- Steadies the tail of a 49 kg motor on a bed plate, one on each side; 6,000 a year.
- Datum: the bed plate's surface, and the motor's vertical side wall.
- Side wall: starts 0.5 mm above the plate. It has a lengthwise groove 3 mm high and 1.5 mm deep, centred 4.5 mm up, and two M5 threads 12 mm apart, 11.5 mm up.
- Bed plate: an M8 screw, 21 mm out from the wall and midway between the M5 threads.
- Room: a rib overhangs 29.5 mm above the plate; 42 mm out from the wall.
- Worst load: 1,000 N up or down at the M8 screw, from peak torque and weight.
- Oil mist and dust, housing at 95 °C.

The same angle section serves both sides, so it is extruded in 6063-T6, sawn into 24 mm lengths and drilled.

The toe is 6 mm thick and reaches 30 mm from the wall, enough for a 9 mm hole at 21 mm. The upright is 8 mm thick and 17.5 mm high. From its face to the screw is 13 mm, so 1,000 N bends the toe with 13 N m: 90 MPa, about half the alloy's yield strength.

A tongue, 2.6 mm high and 1.1 mm deep, enters the wall's groove. If the foot slips, the tongue meets the groove after 0.2 mm; at nominal sizes, the M5 screws touch their 5.5 mm holes after 0.25 mm. The tongue then carries the load at 16 MPa in shear, and the screws only hold the foot against the wall, with at most about 1.8 kN each. The 0.05 mm between them is less than the tolerances of extrusion and drilling, so in some feet a screw touches first. Even one screw alone bears the 1,000 N, at about 80 MPa in shear.

CAD program (build123d, mm):

```python
"""Foot."""

import math
from collections import namedtuple
from build123d import *

SUB = Mode.SUBTRACT
DOWN = (0, -1, 0)
CLEAR = {3: 3.4, 4: 4.5, 5: 5.5, 6: 6.6, 8: 9}
SIDE = 185
AXIS_HEIGHT = SIDE / 2
BASE_X = 63
BASE_GROOVES = (-73, -88)
FOOT_L = 24
FOOT_TOE = 93
FOOT_T = 6
FOOT_WEB = 8
FOOT_TOP = -75
FOOT_SCREW_Y, FOOT_PITCH, FOOT_HOLE_X = -81, 12, 84


def tan(angle):
    return math.tan(math.radians(angle))


Bore = namedtuple("Bore", "at along d depth tap tap_depth countersink reamed", defaults=(0, 0, 0, False))


def plain(at, along, d, depth, countersink=0):
    return Bore(at, along, d, depth, countersink=countersink)


def outline(points, plane=Plane.XY):
    """A sketch through (x, y) or (x, y, corner radius)."""
    turn = sum(a[0] * b[1] - a[1] * b[0] for a, b in zip(points, points[1:] + points[:1]))
    with BuildSketch(plane) as sketch:
        Polygon(*[p[:2] for p in points[::1 if turn > 0 else -1]], align=None)
        for x, y, r in (p for p in points if len(p) > 2):
            fillet(sketch.vertices().sort_by_distance((x, y, 0))[0], r)
    return sketch.sketch


def half_section(points):
    """The sketch of a round piece: (radius, z) or (radius, z, corner radius)."""
    return outline(points, Plane.XZ)


def prism(sketch, z0, z1, draft=0, mode=Mode.ADD):
    """Extrudes a sketch from z0 to z1; it narrows on the way by the draft."""
    faces = [f if f.normal_at().Z * (z1 - z0) > 0 else -f for f in sketch.moved(Pos(0, 0, z0)).faces()]
    return extrude(faces, amount=abs(z1 - z0), taper=draft, mode=mode)


def drill(bores):
    """Cuts drilled, tapped and countersunk holes into the piece that is being built."""
    for b in bores:
        r, mouth = b.d / 2, (b.tap or b.d) / 2
        wall = [(r, b.tap_depth), (mouth, b.tap_depth)] if b.tap else []
        top = [(mouth, b.countersink / 2 - mouth), (b.countersink / 2, 0), (b.countersink / 2, -0.5)] if b.countersink else [(mouth, -0.5)]
        plane = Plane(b.at, z_dir=b.along)
        section = half_section([(0, -0.5), (0, b.depth + r / tan(59)), (r, b.depth), *wall, *top])
        revolve(section.moved(Location(plane)), Axis(b.at, b.along), mode=SUB)


FOOT_SCREWS = (FOOT_PITCH / 2, -FOOT_PITCH / 2)
FOOT_REACH, TONGUE_Y = FOOT_TOE - BASE_X, BASE_GROOVES[1] + AXIS_HEIGHT
FOOT_SECTION = [(0, 0), (FOOT_REACH, 0, 0.5), (FOOT_REACH, FOOT_T, 0.5), (FOOT_WEB, FOOT_T, 0.5), (FOOT_WEB, FOOT_TOP + AXIS_HEIGHT, 2), (0, FOOT_TOP + AXIS_HEIGHT),
                (0, TONGUE_Y + 1.3), (-1.1, TONGUE_Y + 1.3, 0.5), (-1.1, TONGUE_Y - 1.3, 0.5), (0, TONGUE_Y - 1.3)]
FOOT_HOLES = [plain((FOOT_HOLE_X - BASE_X, FOOT_T, 0), DOWN, CLEAR[8], FOOT_T + 1),
              *[plain((FOOT_WEB, FOOT_SCREW_Y + AXIS_HEIGHT, z), (-1, 0, 0), CLEAR[5], FOOT_WEB + 1) for z in FOOT_SCREWS]]

with BuildPart() as p:
    prism(outline(FOOT_SECTION), -FOOT_L / 2, FOOT_L / 2)
    drill(FOOT_HOLES)

result = p.part
```
